This part carries the motor, gears and sensor of a waterproof servo, between two covers. Millimetres; x across, y along, z up from the servo's underside.
- Covers: 20×40 outline, seams at z 4.2 and 25.2, 0.9 cord seals, 1.4 screws at (±7.1, ±17.1). The lower cover's lip, 17.04×37.04, reaches up to z 5.3, and its collars round the screws to z 5.8.
- Motor: 15.5×18, y −10.2, face up at z 23.2 with a 4.9×1.2 boss, M1.6 screws at x ±5.1. Its 4.44 pinion ends at z 27.9 and drives a 14.76 wheel at y −1.2, z 26.1–27.6.
- Axle bushes, 3×2: bottoms at z 24 (y −1.2) and z 29 (y −10.2). A bell of 7.4 bore turns round the second, z 28.1–31.1.
- Output bush: bore 6, z 29–32, y 10.2, loaded sideways with 240 N.
- Sensor under it: 9.5 square, plate at z 19.7, 1.7 screws at x ±6.6, 4.5 neck up to z 25.6, 3 mm shaft upward.
- Board: 15×28.2, top at z 5, 1.2 holes at (±6, 3.2).
- Lead grommet: 5.4×2.3 window, z 6.85, +y end.
- 20,000 a year.

So many seats in one small part, 20,000 times a year, call for injection moulding, in PA6-GF30 for stiffness. A 1.6 mm deck closes the top. Everything below it opens downward, mostly with 0.6° of draft, so one core makes it; only the lead's window needs a slide.

The far axle stands right over the motor pinion, so a 6.6 mm tower bridges the pinion. Its roof starts 0.3 mm above the pinion, and its side is open toward the driven wheel. The head leaves 0.8 mm round the bush.

The output bush sits on a 6.03 mm spigot, a light press, above a 7.2 mm boss. Its 240 N acts 4.7 mm above the deck, which bends the boss at an estimated 36 MPa. Four ribs round the sensor stiffen the deck there.

At the lower seam a rebate leaves 0.64 mm for the 0.9 mm cord, a squeeze of about 28%. On the upper seam stand a lip and four collars that locate the cover. Ledges and two pegs locate the board.

The model, in build123d:

```python
"""Middle case."""

from collections import namedtuple
from math import radians, tan
from build123d import *

WIDTH = 20
LENGTH = 40
CORNER = 1.2
LOW_SEAM, TOP_SEAM = 4.2, 25.2
DRAFT = 0.6
RIB = 1
SEAM_R = 0.15
SCREW_X, SCREW_Y, SCREW_HOLE = 7.1, 17.1, 1.7
MIDDLE_POST_R = 1.9
LIP_X, LIP_Y, LIP_R, LIP_W, LIP_H, LIP_CHAMFER = 8.52, 18.52, 1, 0.8, 1.1, 0.15
COLLAR_D, COLLAR_H, COLLAR_R = 2.8, 1.6, 0.25
GASKET_GAP = 0.64
SEAM_PLAY = 0.05
GASKET_MOUTH, GASKET_MOUTH_H, GASKET_MOUTH_ANGLE = 0.94, 0.45, 35  # the rebate's lead-in opens wider than the cord
BUSH_BOSS_D = 5
Gear = namedtuple("Gear", "module teeth shift bottom top")
WHEEL_1, PINION_1 = Gear(0.3, 48, -0.4, 26.1, 27.6), Gear(0.3, 10, 0.4, 26.1, 30.1)
WHEEL_2, PINION_2 = Gear(0.3, 50, -0.4, 28.1, 29.7), Gear(0.3, 12, 0.3, 31.1, 35.9)
PINION_3 = Gear(0.4, 16, 0.5, 30.2, 36)
OUTPUT_WHEEL = Gear(0.4, 41, -0.5, 29.2, 33.4)
LEAD_IN = 0.15
OUTPUT_Y = 10.2
CENTRE_Y = OUTPUT_Y - OUTPUT_WHEEL.module * (OUTPUT_WHEEL.teeth + PINION_3.teeth) / 2
FAR_Y = CENTRE_Y - WHEEL_2.module * (WHEEL_2.teeth + PINION_1.teeth) / 2  # the motor stands right under the far axle
BUSH_D = 3
BUSH_L = 2
END_PLAY = 0.1
CENTRE_BUSH_Z = WHEEL_1.bottom - END_PLAY - BUSH_L
FAR_BUSH_Z = PINION_2.bottom - END_PLAY - BUSH_L
Bearing = namedtuple("Bearing", "bore outside width z")
OUTPUT_BUSH = Bearing(6, 8, 3, 29)  # takes 240 N at stall, 12 MPa
SPIGOT_PRESS = 0.03
POCKET_TOP = OUTPUT_BUSH.z + OUTPUT_BUSH.width
DECK_TOP, DECK_UNDER = 25.8, 24.2
DECK_BOSS_D, SPIGOT_TOP = 7.2, POCKET_TOP - 0.2
MOTOR_PAD_D, MOTOR_PAD_H, SPOT_FACE_D, SPOT_FACE_DEPTH = 10.4, 0.1, 3.9, 0.2
WHEEL_SHIFT, SHIFT_ROOM = 0.75, 0.15  # the first wheel comes down this far off its axis, and slides under the tower's roof
TOWER_D, TOWER_BORE, TOWER_ROOF, TOWER_HEAD_D, WHEEL_ROOM = 6.6, 5, 28.2, 4.6, 0.3
CRADLE_Z, CRADLE_PLAY = 14, 0.1
WELL_PLAY = 0.2  # a well round the potentiometer stiffens the deck under the output's boss
MOTOR_D = 15.5
MOTOR_FACE = 23.2
MOTOR_SCREW_X = 5.1
MOTOR_SCREW_HOLE = 1.8
POT_W = 9.5
POT_BACK = 19.7
POT_BUSH_D = 4.5
POT_SHAFT_D = 3
POT_EAR_X = 6.6
POT_EAR_D = 3.2
POT_SCREW_L = 5
POT_PILOT_D = 1.35
BOARD_W = 15
BOARD_L = 28.2
BOARD_T = 1
BOARD_Z = 4
BOARD_R = 1
BOARD_TOP = BOARD_Z + BOARD_T
LEDGE_T, LEDGE_X, REAR_LEDGE_Y, BOARD_PLAY = 1.2, 5.2, 13.2, 0.05  # four ledges above the board
PEG_X, PEG_Y, PEG_HOLE, PEG_H = 6, 3.2, 1.2, 0.9
LEAD_Z = 6.85
WINDOW_W, WINDOW_H, WINDOW_R, WINDOW_LEAD_IN = 5.4, 2.3, 0.9, 0.15  # closed all round, above the gasket
SCREWS = [(sx * SCREW_X, sy * SCREW_Y) for sx in (-1, 1) for sy in (-1, 1)]


def level(z):
    return Plane.XY.offset(z)


def block(width, length, radius, z0, z1, at=(0, 0), draft=DRAFT):
    """A round-cornered block that has its size at z0 and narrows toward z1."""
    with BuildPart(mode=Mode.PRIVATE) as body:
        with BuildSketch(level(z0)):
            with Locations(at):
                RectangleRounded(width, length, radius)
        extrude(amount=z1 - z0, taper=draft)
    return body.part


def peg(d, z0, z1, at=(0, 0), draft=DRAFT):
    """A round boss or core pin that has its diameter at z0 and narrows toward z1."""
    plane = Plane((*at, z0), z_dir=(0, 0, 1 if z1 > z0 else -1), x_dir=(1, 0, 0))
    if not draft:
        return Solid.make_cylinder(d / 2, abs(z1 - z0), plane)
    return Solid.make_cone(d / 2, d / 2 - abs(z1 - z0) * tan(radians(draft)), abs(z1 - z0), plane)


def rim_block(grow, z0, z1, draft=0):
    """A block with the outline of the lip, grown on all sides."""
    return block(2 * (LIP_X + grow), 2 * (LIP_Y + grow), LIP_R + grow, z0, z1, draft=draft)


def corner_posts(radius, z0, z1):
    """Four posts that fill the corners round the case screws, and widen from z0 on."""
    side = 4 * radius
    return [block(side, side, radius, z0, z1, (x + radius * x / abs(x), y + radius * y / abs(y)), -DRAFT) for x, y in SCREWS]


def lip(seam, collar_d):
    """The lip and collars that stand on a seam."""
    with BuildPart(mode=Mode.PRIVATE) as rim:
        add(rim_block(0, seam, seam + LIP_H))
        add(rim_block(-LIP_W, seam, seam + LIP_H), mode=Mode.SUBTRACT)
        chamfer(rim.edges().group_by(Axis.Z)[-1], LIP_CHAMFER)
        add([rounded(peg(collar_d, seam, seam + COLLAR_H, at, 0), COLLAR_R) for at in SCREWS])
        add(rim_block(0, seam, seam + COLLAR_H), mode=Mode.INTERSECT)
    return rim.part


def rebate(seam):
    """Room for the lip and the gasket in the piece above a seam."""
    return [rim_block(GASKET_GAP, seam, seam + LIP_H + SEAM_PLAY), rim_block(GASKET_MOUTH, seam, seam + GASKET_MOUTH_H, GASKET_MOUTH_ANGLE)]


def board_ribs(z0, z1):
    """Two ribs on the side walls and two on the rear posts, which widen from the board's face at z0."""
    across, along = WIDTH / 2 - LEDGE_X, SCREW_Y - REAR_LEDGE_Y - RIB
    return [block(w, length, 0.3, z0, z1, (side * x, y), -DRAFT) for side in (-1, 1)
            for w, length, x, y in ((across, LEDGE_T, LEDGE_X + across / 2, PEG_Y), (LEDGE_T, along, PEG_X, REAR_LEDGE_Y + along / 2))]


def rounded(solid, radius):
    """With its top edge rounded."""
    return solid.fillet(radius, solid.edges().sort_by(Axis.Z)[-1:])


def sensor_well():
    """Four ribs under the deck, round the potentiometer; those along the case run from the front ledges to the rear wall."""
    pitch, rear = POT_W + 2 * WELL_PLAY + RIB, LENGTH / 2
    return [block(w, length, 0.3, POT_BACK, DECK_UNDER, at, -DRAFT) for side in (-1, 1)
            for w, length, at in ((pitch, RIB, (0, OUTPUT_Y + side * pitch / 2)), (RIB, rear - PEG_Y, (side * pitch / 2, (rear + PEG_Y) / 2)))]


def middle_case_room():
    """The inside of the middle case, with the holes that its core makes."""
    posts_z, motor, output = LOW_SEAM + COLLAR_H + SEAM_PLAY, (0, FAR_Y), (0, OUTPUT_Y)
    with BuildPart(mode=Mode.PRIVATE) as cradle:
        add(peg(MOTOR_D + 2 * RIB + 0.4, CRADLE_Z, DECK_UNDER, motor, -DRAFT))
        add(block(WIDTH, 8, 1, CRADLE_Z, DECK_UNDER, (0, FAR_Y + 1), -DRAFT))
        split(bisect_by=Plane((0, FAR_Y, CRADLE_Z), z_dir=(0, 1, tan(radians(DRAFT)))), keep=Keep.TOP)
        add(peg(MOTOR_D + 2 * CRADLE_PLAY, DECK_UNDER, CRADLE_Z, motor, -DRAFT), mode=Mode.SUBTRACT)
    # The board lies under four ledges, whose feet stand inside the bottom cover's lip, and two pegs locate it.
    with BuildPart(mode=Mode.PRIVATE) as ledges:
        add(board_ribs(BOARD_TOP, DECK_UNDER))
        add(block(BOARD_W, BOARD_L + 1, BOARD_R, BOARD_TOP, posts_z, draft=-DRAFT) + rim_block(GASKET_GAP, posts_z, DECK_UNDER), mode=Mode.INTERSECT)
        for side in (-1, 1):
            pin = peg(PEG_HOLE - BOARD_PLAY, BOARD_TOP, BOARD_TOP - PEG_H, (side * PEG_X, PEG_Y), 0)
            add(pin.chamfer(0.2, None, pin.edges().sort_by(Axis.Z)[:1]))
    with BuildPart(mode=Mode.PRIVATE) as room:
        add(rim_block(SEAM_PLAY, posts_z, DECK_UNDER, DRAFT))
        add(corner_posts(MIDDLE_POST_R, posts_z, DECK_UNDER), mode=Mode.SUBTRACT)
        add(cradle.part, mode=Mode.SUBTRACT)
        add(sensor_well(), mode=Mode.SUBTRACT)
        # The motor seats on a T-shaped pad, whose end closes the centre bush's pocket.
        with BuildSketch(level(MOTOR_FACE)):
            with Locations(motor):
                Rectangle(WIDTH, TOWER_D + 0.4)
            with Locations((0, (FAR_Y + CENTRE_Y) / 2)):
                SlotCenterToCenter(CENTRE_Y - FAR_Y, BUSH_BOSS_D, rotation=90)
        extrude(amount=DECK_UNDER - MOTOR_FACE, mode=Mode.SUBTRACT)
        for side in (-1, 1):
            add(block(2 * POT_EAR_D, POT_EAR_D + 0.2, POT_EAR_D / 2, POT_BACK, DECK_UNDER, (side * (POT_EAR_X + POT_EAR_D / 2 - 0.05), OUTPUT_Y), -DRAFT), mode=Mode.SUBTRACT)
            add(peg(POT_PILOT_D, POT_BACK, POT_BACK + POT_SCREW_L, (side * POT_EAR_X, OUTPUT_Y), 0))
            add(peg(MOTOR_SCREW_HOLE, MOTOR_FACE, DECK_TOP - SPOT_FACE_DEPTH, (side * MOTOR_SCREW_X, FAR_Y), 0))
        add(peg(TOWER_BORE, MOTOR_FACE, TOWER_ROOF, motor))
        add(peg(TOWER_BORE + 0.6, MOTOR_FACE, MOTOR_FACE + 0.4, motor, 45))
        add(peg(POT_BUSH_D + 0.1, DECK_UNDER, DECK_TOP, output))
        add(peg(POT_BUSH_D + 0.7, DECK_UNDER, DECK_UNDER + 0.4, output, 45))
        add(peg(POT_SHAFT_D + 0.3, SPIGOT_TOP, DECK_TOP, output, -DRAFT))
        add([peg(SCREW_HOLE, TOP_SEAM + COLLAR_H, posts_z, at, -DRAFT) for at in SCREWS])
        add(rebate(LOW_SEAM))
        add(rim_block(SEAM_PLAY, LOW_SEAM - RIB, posts_z))
        add(ledges.part, mode=Mode.SUBTRACT)
    return room.part


def window_plug(grow, y0, y1, taper=0):
    """A bar with the outline of the lead's window, grown on all sides, that narrows from y0 toward y1."""
    with BuildPart(mode=Mode.PRIVATE) as bar:
        with BuildSketch(Plane((0, y0, LEAD_Z), x_dir=(1, 0, 0), z_dir=(0, y1 - y0, 0))):
            RectangleRounded(WINDOW_W + 2 * grow, WINDOW_H + 2 * grow, WINDOW_R + grow)
        extrude(amount=abs(y1 - y0), taper=taper)
    return bar.part


def window():
    """The grommet's window in the end wall, with its lead-in."""
    return window_plug(0, LENGTH / 2, LIP_Y - 0.2, DRAFT) + window_plug(WINDOW_LEAD_IN, LENGTH / 2, LENGTH / 2 - 0.3, 35)


def tip_d(gear):
    return round(gear.module * (gear.teeth + 2 + 2 * gear.shift), 2)


far, centre, output = (0, FAR_Y), (0, CENTRE_Y), (0, OUTPUT_Y)
tower_top, spot_z = FAR_BUSH_Z + BUSH_L - END_PLAY, DECK_TOP - SPOT_FACE_DEPTH
# The tower bridges the motor pinion and is open toward the first wheel.
with BuildPart(mode=Mode.PRIVATE) as tower:
    add(peg(TOWER_D, spot_z, tower_top, far))
    add(peg(tip_d(WHEEL_1) + 2 * WHEEL_ROOM, spot_z, tower_top, centre, -DRAFT), mode=Mode.SUBTRACT)
    add(peg(TOWER_HEAD_D, TOWER_ROOF, tower_top, far))
# The output's boss is relieved for the first wheel's way in.
with BuildPart(mode=Mode.PRIVATE) as boss:
    add(peg(DECK_BOSS_D, DECK_TOP, OUTPUT_BUSH.z, output))
    add(peg(tip_d(WHEEL_1) + SHIFT_ROOM, DECK_TOP, OUTPUT_BUSH.z, (0, CENTRE_Y + WHEEL_SHIFT), -DRAFT), mode=Mode.SUBTRACT)
    add(peg(OUTPUT_BUSH.bore + SPIGOT_PRESS, OUTPUT_BUSH.z, SPIGOT_TOP, output, 0))
    chamfer(boss.edges().group_by(Axis.Z)[-1], 0.3)
with BuildPart() as case:
    add(block(WIDTH, LENGTH, CORNER, LOW_SEAM, TOP_SEAM))
    fillet(case.edges().group_by(Axis.Z)[-1], SEAM_R)
    add(rim_block(0, TOP_SEAM, DECK_TOP))
    add(lip(TOP_SEAM, COLLAR_D))
    add(peg(MOTOR_PAD_D, DECK_TOP, DECK_TOP + MOTOR_PAD_H, far, 0))
    add([peg(SPOT_FACE_D, spot_z, DECK_TOP + MOTOR_PAD_H, (side * MOTOR_SCREW_X, FAR_Y), 0) for side in (-1, 1)], mode=Mode.SUBTRACT)
    add([tower.part, boss.part])
    for at, floor, mouth in ((centre, CENTRE_BUSH_Z, DECK_TOP), (far, FAR_BUSH_Z, tower_top)):
        add(peg(BUSH_D, floor, mouth, at, 0), mode=Mode.SUBTRACT)
        add(peg(BUSH_D + 2 * LEAD_IN, mouth, mouth - LEAD_IN, at, 45), mode=Mode.SUBTRACT)
    add(middle_case_room(), mode=Mode.SUBTRACT)
    add(window(), mode=Mode.SUBTRACT)

result = case.part
```
